We need the housing that carries a welding robot's tool flange and swings on the forearm's tip; 1,500 a year. The origin is where the bend axis y crosses the tool axis x.

- Bend gearbox: output face at y = -60, 62 mm register, eight M4 threads on a 46 mm circle, dowel at x = -24. Its input shaft, 26 mm outside and 21 mm inside, spins and stands 1 mm proud of that face. The gearbox's fixed housing is 74 mm across and ends at y = -63; the screw heads round it lie within 90 mm and reach y = -68. Peak 54 N m.
- Drive: a 10 mm shaft comes in along y, with a 10 × 16 × 4 seal and a 19 mm bearing. Gears of 36, 54 and 36 teeth, module 1, lead to a pinion cartridge at x = 89.1, z = -12.5. It has a 40 mm spigot, its flange on y = -60 and four M4 screws on 48 mm.
- Tool bearing: 90 mm outside, 13 wide, its cap on x = 127 with six M4 screws on 101 mm. Peak 28 N m. A ring gear on the bearing's back, 80 mm across, reaches x = 94.5. The cartridge's pinion, 14 mm across, drives it and ends at y = -27.
- A cable in a 46 mm sleeve runs along x and enters a guide tube, 44 mm outside, at the back.

Gears run in grease. Spatter outside.

The cable takes the middle, so the body can hold on to the gearbox from one side only. It is a flat arm beside the cable that ends in a round housing for the tool bearing. Every gram here loads all the joints behind it, so it is A356 aluminium, die cast by gravity and heat treated.

The arm lies between y = -62 and -34, with a skirt to y = -68 round the gearbox. That leaves 11 mm to the sleeve. A room 17 mm deep, open on the cable's side, takes the first two gears, and a lid can close it. The third sits in the cartridge's seat, whose floor a window opens to the tool bearing's gear room.

The round housing is 114 mm across, with 12 mm of wall round the bearing. A sand core forms the gear room behind it. Bearing seat and tube seat are cut from the front in line.

A 20 mm boss holds the shaft's seal. It reaches 3.4 mm into the gearbox's hollow input shaft, which saves length.

CAD program (CadQuery, mm):

```python
"""Wrist body."""

import math

import cadquery as cq

PITCH = {3: 0.5, 4: 0.7}
CLEAR = {4: 4.5}
CENTRE = [(0, 0)]
DRAFT = 1.5
DRILL_POINT = 140
NOTCH_WIDTH = 4
DOWELS = {4: 10}


def polar(r, angle, about=(0, 0)):
    return about[0] + r * math.cos(math.radians(angle)), about[1] + r * math.sin(math.radians(angle))


def circle_of(n, pcd, start=0, about=(0, 0)):
    return [polar(pcd / 2, start + 360 * k / n, about) for k in range(n)]


def grid(us, vs):
    return [(u, v) for u in us for v in vs]


def oblong(u0, u1, v0, v1, r):
    return [(u0 + r, v0 + r, r), (u1 - r, v0 + r, r), (u1 - r, v1 - r, r), (u0 + r, v1 - r, r)]


def seat(face, spot=(0, 0), level=0):
    """A place on a face, with z looking out of it."""
    u, v = spot
    origin = {"X": (level, u, v), "Y": (u, level, v), "Z": (u, v, level)}[face[1]]
    way = 1 if face[0] == "+" else -1
    normal = tuple(way * (face[1] == a) for a in "XYZ")
    x_dir = (0, 1, 0) if face[1] == "X" else (1, 0, 0)
    return cq.Location(cq.Plane(origin, x_dir, normal)) * cq.Location((0, 0, 0), (0, 0, 1), 250)


def round_body(section, face, at=CENTRE, level=0):
    """A half section of (radius, height) points, turned at each spot on a face."""
    turned = cq.Workplane("XZ").polyline(section).close().revolve(360, (0, 0), (0, 1)).val()
    return cq.Workplane().newObject([turned.moved(seat(face, spot, level)) for spot in at])


def rim(outline, y, inset=0):
    """The line drawn tight around the circles of an outline, across y."""
    plane = cq.Workplane("XZ", origin=(0, y, 0))
    if len(outline) == 1:
        u, v, r = outline[0]
        return plane.moveTo(u, v).circle(r - inset)
    normals = [
        math.degrees(math.atan2(v1 - v0, u1 - u0) - math.acos((r0 - r1) / math.hypot(u1 - u0, v1 - v0)))
        for (u0, v0, r0), (u1, v1, r1) in zip(outline, outline[1:] + outline[:1])
    ]
    bends = []
    for (u, v, r), before, after in zip(outline, normals[-1:] + normals[:-1], normals):
        turn = (after - before) % 360
        bends.append([polar(r - inset, before + turn * f, (u, v)) for f in (0, 0.5, 1)])
    wire = plane.moveTo(*bends[0][0]).threePointArc(*bends[0][1:])
    for start, middle, end in bends[1:]:
        wire = wire.lineTo(*start).threePointArc(middle, end)
    return wire.close()


def drafted(outline, start, end, edge=0, inset=0, draft=DRAFT):
    """An outline drawn from one level of y to another with draft, its far edge rounded."""
    fall = abs(end - start) * math.tan(math.radians(draft))
    wires = [rim(outline, start, inset).val(), rim(outline, end, inset + fall).val()]
    solid = cq.Workplane(obj=cq.Solid.makeLoft(wires, True))
    return solid.faces(">Y" if end > start else "<Y").edges().fillet(edge) if edge else solid


def flat(face, outline, level, stock):
    return rim(outline, level).extrude((stock + 0.5) * (1 if face == "-Y" else -1))


def bore(face, at, d, top, floor, lead=0, boss=0):  # a boss is left standing in its middle
    r, depth = d / 2, abs(top - floor)
    mouth = [(r, -lead), (r + lead, 0)] if lead else [(r, 0)]
    return round_body([(boss / 2, 0), (boss / 2, -depth), (r, -depth)] + mouth, face, at, top)


def holes(face, at, d, top, depth, pitch=0, through=True):
    r, core = d / 2, (d - pitch) / 2
    # How deep the drill's full diameter goes
    drilled = depth + 0.5 + 3.5 * pitch if through else depth + 2 * pitch
    section = [(0, 0), (0, -drilled - core / math.tan(math.radians(DRILL_POINT / 2))), (core, -drilled)]
    if pitch:
        thread = depth + 2 * pitch * through
        section += [(core, -thread), (r, -thread)]
    return round_body(section + [(r, 0)], face, at, top)


def tapped(face, at, d, top, depth, through=False, pitch=None):
    return holes(face, at, d, top, depth, pitch or PITCH[d], through)


def grease_port(face, at, top, depth):
    return tapped(face, at, 10, top, depth, True, 1)


def grease_outlet(axis, face, spot, top, reach):
    """A long hole into a gear room, tapped at its mouth for a taper plug."""
    return {f"{axis} outlet": holes(face, [spot], 9, top, reach), f"{axis} outlet thread": grease_port(face, [spot], top, 10)}


WAVE_OUT_D = 62
WAVE_OUT_Z = 19
WAVE_OUT_SPOTS = circle_of(8, 46, 22.5)
WAVE_DOWEL = [(-24, 0)]
J6_FACE = 127
J6_BEARING_D, J6_BEARING_WIDTH, J6_BORE, J6_RING_D = 90, 13, 42, 80
J6_CAP_D, J6_CAP_SPOTS, J6_CAP_SCREW = 112, circle_of(6, 101, 30), 4
CAP_SPIGOT = 3
CLAMP_GAP, CAP_RING_CORNER = 0.3, 2.1  # cap and ring gear stand off so far, and so clamp their rings; the corner that holds the cap's O-ring
CROSS_SEAL = (10, 16, 4)
DIE_STOCK = 2
CARTRIDGE_PCD = 48
CARTRIDGE_D = 40
J6_FLOOR = 83
J6_REAR = 77
WAVE_Y = -79
TRAIN_REACH, TRAIN_ANGLE, GEAR_HUB = 90, -8, 9  # J6's train in the wrist
IDLER_AT, J6_PINION_AT = (polar(k * TRAIN_REACH / 2, TRAIN_ANGLE) for k in (1, 2))
WRIST_Y, WRIST_LID_Y, GEAR_FLOOR_Y, GEAR_Y, WRIST_R, TWIST_R = WAVE_Y + WAVE_OUT_Z, -34, -51, -43, 51, 57
WRIST_ARM = [(0, 0, WRIST_R), (*J6_PINION_AT, 31), (90, 22, 14)]
GEAR_ROOM = [(0, 0, 29), (*IDLER_AT, 29)]
GREASE_POCKET = [(58, 10, 6), (61, 23, 6)]
WRIST_EYE_AT, TWIST_BOSSES, TWIST_BOSS_Y = (54, 47), grid([110], (-35, 35)), 52  # a cable tie goes through the eye
REGISTER_Y, SEAL_BOSS = WRIST_Y - 2.4, 20  # the boss holds the cross shaft's seal inside the strain wave unit's bore
WRIST_LID_SPOTS = [(-40, 0), (-13, 38), (-13, -38), (40, 34), (34, -40), (73, 14), (70, -29)]
WRIST_CUTS = {
    "skirt": flat("-Y", [(0, 0, 90)], WRIST_Y - 8, DIE_STOCK),
    "reducer room": bore("-Y", CENTRE, 92, WRIST_Y - 8, REGISTER_Y),
    "output register": bore("-Y", CENTRE, WAVE_OUT_D, REGISTER_Y, WRIST_Y, 0.5, SEAL_BOSS),
    "shaft relief": bore("-Y", CENTRE, 34, WRIST_Y, WRIST_Y + 1.5, boss=SEAL_BOSS),
    "seal seat": bore("-Y", CENTRE, CROSS_SEAL[1], REGISTER_Y, REGISTER_Y + CROSS_SEAL[2], 0.4),
    "dowel hole": holes("-Y", WAVE_DOWEL, 4, WRIST_Y, DOWELS[4] / 2 + 1, through=False),
    # One of the two notches across a joint. With the axis at zero, a 4 mm gauge lies in both.
    "J5 zero notch": cq.Workplane("XZ", origin=(0, WRIST_Y - 4, 0)).center(0, -48).slot2D(10 + NOTCH_WIDTH, NOTCH_WIDTH, 90).extrude(4.5),
    "cartridge face": bore("-Y", [J6_PINION_AT], 58, WRIST_Y - DIE_STOCK, WRIST_Y),
    "cartridge seat": bore("-Y", [J6_PINION_AT], CARTRIDGE_D, WRIST_Y, GEAR_Y + 2, 0.5),
    "pinion way": bore("-Y", [J6_PINION_AT], 15, GEAR_Y + 2, -26),
    "pinion window": flat("-Y", [(*J6_PINION_AT, 7), (J6_PINION_AT[0] + 11.7, J6_PINION_AT[1], 8)], GEAR_Y + 7, 5),  # opens the seat's floor to the gear room
    "cartridge threads": tapped("-Y", circle_of(4, CARTRIDGE_PCD, 45 + TRAIN_ANGLE, J6_PINION_AT), 4, WRIST_Y, 8.2),
    "output holes": holes("-Y", WAVE_OUT_SPOTS, CLEAR[4], WRIST_Y, 11),
    "eye hole": holes("-Y", [WRIST_EYE_AT], 6.6, WRIST_Y - DIE_STOCK, 31),
    **grease_outlet("train", "-Y", polar(1.5, 45, GREASE_POCKET[1][:2]), WRIST_Y - DIE_STOCK, 16),
    "lid face": flat("+Y", oblong(-75, 75.5, -75, 75, 11), WRIST_LID_Y, DIE_STOCK),
    "lid step": flat("+Y", oblong(54, 78.5, -75, 75, 11), WRIST_LID_Y, 46),
    "gear floor": flat("+Y", GEAR_ROOM, GEAR_FLOOR_Y, WRIST_LID_Y - GEAR_FLOOR_Y),
    "shaft bearing seat": bore("+Y", CENTRE, 18.99, GEAR_FLOOR_Y, GEAR_Y - GEAR_HUB - 5, 0.3),
    "shaft way": holes("-Y", CENTRE, 14, WRIST_Y + 1.5, 10),
    "screw seats": bore("+Y", WAVE_OUT_SPOTS, 8, GEAR_FLOOR_Y, WRIST_Y + 5),
    "pin seat": bore("+Y", [IDLER_AT], 8, GEAR_FLOOR_Y, GEAR_FLOOR_Y - 7.5),
    "lid threads": tapped("+Y", WRIST_LID_SPOTS, 3, WRIST_LID_Y, 9),
    "plug seat": bore("+Y", [(98, 0)], 16, TWIST_R + 8, TWIST_R + 2),
    "grease port": grease_port("+Y", [(98, 0)], TWIST_R + 2, 18),
    # Mouth, bearing seat, tube face, tube seat and cap threads of the hollow joint, all cut from the front
    "mouth": cq.Workplane("YZ", origin=(J6_FACE, 0, 0)).circle(J6_CAP_D / 2 + 45).extrude(2 * DIE_STOCK + 0.5),
    "bearing seat": bore("+X", CENTRE, J6_BEARING_D, J6_FACE, J6_FACE - CAP_SPIGOT - J6_BEARING_WIDTH, CAP_RING_CORNER - CLAMP_GAP),
    "tube face": bore("+X", CENTRE, J6_BORE + 10, J6_FLOOR + DIE_STOCK, J6_FLOOR),
    "tube seat": bore("+X", CENTRE, J6_BORE + 2, J6_FLOOR, J6_REAR - 1, 0.5),
    "cap threads": tapped("+X", J6_CAP_SPOTS, J6_CAP_SCREW, J6_FACE, 2.5 * J6_CAP_SCREW),
    "J6 zero notch": cq.Workplane("YZ", origin=(J6_FACE - 6, 0, 0)).center(0, 62.5).slot2D(9 + NOTCH_WIDTH, NOTCH_WIDTH, 90).extrude(6.5),
    **grease_outlet("J6", "+Z", (0, GEAR_Y - 1), WRIST_R, 24),
}


def twist_back():
    """What lies ahead of the twist housing's back, which leans by 3 degrees as draft."""
    points = [(J6_REAR - 5, -110), (300, -110), (300, 110), (J6_REAR + 7, 110)]
    return cq.Workplane("XY").polyline(points).close().extrude(150, both=True)


def wrist_body():
    parting, mouth = WRIST_LID_Y + DIE_STOCK, J6_FACE + 2 * DIE_STOCK
    pad = oblong(88, mouth - 0.5, 40, TWIST_R + 7, 4)
    body = (
        round_body([(0, J6_REAR - 11), (TWIST_R, J6_REAR - 11), (TWIST_R, mouth), (0, mouth)], "+X")
        .intersect(twist_back())
        .faces("<X").edges().fillet(5)
        .union(drafted(pad, 0, -11, 2).union(drafted(pad, 0, 11, 2)))  # zeroing pad
        .union(drafted([(98, 0, 12)], 0, TWIST_R + 4, 1))
        .union(drafted([(*WRIST_EYE_AT, 8)], parting, WRIST_Y - DIE_STOCK))
    )
    for x, z in TWIST_BOSSES:
        body = body.union(drafted(oblong(x - 10, x + 10, z - 7, z + 7, 4), 0, TWIST_BOSS_Y, 1))
    return (
        body
        .union(drafted(WRIST_ARM, parting, WRIST_Y - DIE_STOCK))
        .union(drafted([(0, 0, WRIST_R - 1)], WRIST_Y - DIE_STOCK, WRIST_Y - 8 - DIE_STOCK))
        .cut(drafted(GEAR_ROOM, parting, GEAR_FLOOR_Y + DIE_STOCK, 3, 1.5))
        .cut(drafted(GREASE_POCKET, parting, GEAR_FLOOR_Y + DIE_STOCK + 1, 2))
        .cut(drafted([(0, 0, 43)], WRIST_Y - 8 - DIE_STOCK, REGISTER_Y - 1.5, 2, draft=3))
        .cut(drafted([(*J6_PINION_AT, CARTRIDGE_D / 2 - DIE_STOCK)], WRIST_Y - DIE_STOCK, GEAR_Y - 4, 2, draft=3))
    )


def wrist_core():
    """The core of the hollow joint's gear room. Its print is in front; at the back it only meets the die."""
    r, neck = J6_RING_D / 2 + 2.5, J6_BORE / 2 - 2
    rear, floor, front = J6_REAR - 0.5, J6_FLOOR + DIE_STOCK, J6_FACE + 35
    return round_body([(0, rear), (neck, rear), (neck, floor), (r - 3, floor), (r, floor + 3), (r, front), (0, front)], "+X")


features = cq.Workplane()
for feature in WRIST_CUTS.values():
    features.add(feature)

result = wrist_body().cut(wrist_core()).cut(features)
```
